A forklift's mast rolls forward and back on four rollers, two in each leg. Design the track for one leg. Datum: the rear roller's centre with the mast home, x forward.

- Rollers: 107.4 mm across, 463 mm apart, with 735 mm of travel.
- Load: up to 20 kN down from the front roller, while the rear one pushes up with 10 kN.
- Each roller's rolling face lies between 19 and 49 mm from the leg's side plate. A small side roller runs on an upright face 15 mm from that plate.
- The track is carried by the side plate along its length and may stand out from it by 60 mm at most, since pallets pass.
- The mast's plate that carries the rollers runs along the track, its face 55 mm from the leg's side plate. The track must stay clear of it.
- A stop plate closes the front end, taking up to 3.2 kN forward from the mast.
- 600 a year; dust and grease.

Rollers loaded both up and down need a track above and below, and the side roller needs a web. A channel gives all three. I saw it from rolled S355 mast profile, 138 deep with 50 mm flanges, 15 mm thick throughout. Inside it is 108 high, which leaves the roller 0.6 mm of play.

The roller's load acts about 19 mm from the web. A flange this wide, held along its root, shares such a load over about 50 mm, so the stress is 20,000 × 19 / (50 × 15² / 6) = 203 MPa. S355 yields at 355, so the flange holds with a factor of 1.7.

The length is 1,317 mm, from −55 to 1,262. The rear roller's rim reaches −53.7 at home and the front one's 1,251.7 at full reach, so both stay supported and the stop has room for a buffer.

Two M8 threads, 17 deep, are tapped into the front ends of the flanges, 123 apart. Each takes 1.6 kN from the stop.

The part in FreeCAD (millimetres):

```python
"""Reach rail, drawn along z: its rear end lies on z = 0, 55 mm behind the brief's datum.

RAIL_X and RAIL_END count from a point 15 mm ahead of that datum.
"""

import FreeCAD as App
import Part
from FreeCAD import Vector

REACH_CHANNEL = (138, 50, 15)  # depth, flange and wall of the reach rail: rolled mast profile, without its root radii
RAIL_X = -70
RAIL_END = 1247
STOP_SCREWS = [(0, s * (REACH_CHANNEL[0] - REACH_CHANNEL[2]) / 2) for s in (-1, 1)]
PITCH = {3: 0.5, 4: 0.7, 5: 0.8, 6: 1, 8: 1.25, 10: 1.5, 12: 1.75, 16: 2, 24: 3}
Z = Vector(0, 0, 1)


def drill(shape, points, out, d, depth):
    """Plain holes into the face that looks toward out."""
    for p in points:
        shape = shape.cut(Part.makeCylinder(d / 2, depth, p, out * -1))
    return shape


def blind(shape, points, out, d, depth):
    """Drilled holes that end in the drill's point."""
    shape = drill(shape, points, out, d, depth)
    for p in points:
        shape = shape.cut(Part.makeCone(d / 2, 0, 0.3 * d, p - out * depth, out * -1))
    return shape


def tap(shape, points, out, d, depth):
    """Blind threads: the core hole goes three pitches deeper."""
    shape = drill(shape, points, out, d, depth)
    return blind(shape, points, out, round(d - PITCH[d] + 0.01, 1), depth + 3 * PITCH[d])


def channel(length, size):
    """A rail along z: its back on y = 0, its flanges toward minus y."""
    depth, flange, wall = size
    outer = Part.makeBox(depth, flange, length, Vector(-depth / 2, -flange, 0))
    inner = Part.makeBox(depth - 2 * wall, flange - wall, length, Vector(wall - depth / 2, -flange, 0))
    return outer.cut(inner)


length = RAIL_END - RAIL_X
rail = channel(length, REACH_CHANNEL)
rail = tap(rail, [Vector(z, -REACH_CHANNEL[1] / 2, length) for _, z in STOP_SCREWS], Z, 8, 17)

result = rail.removeSplitter()
Part.show(result)
```
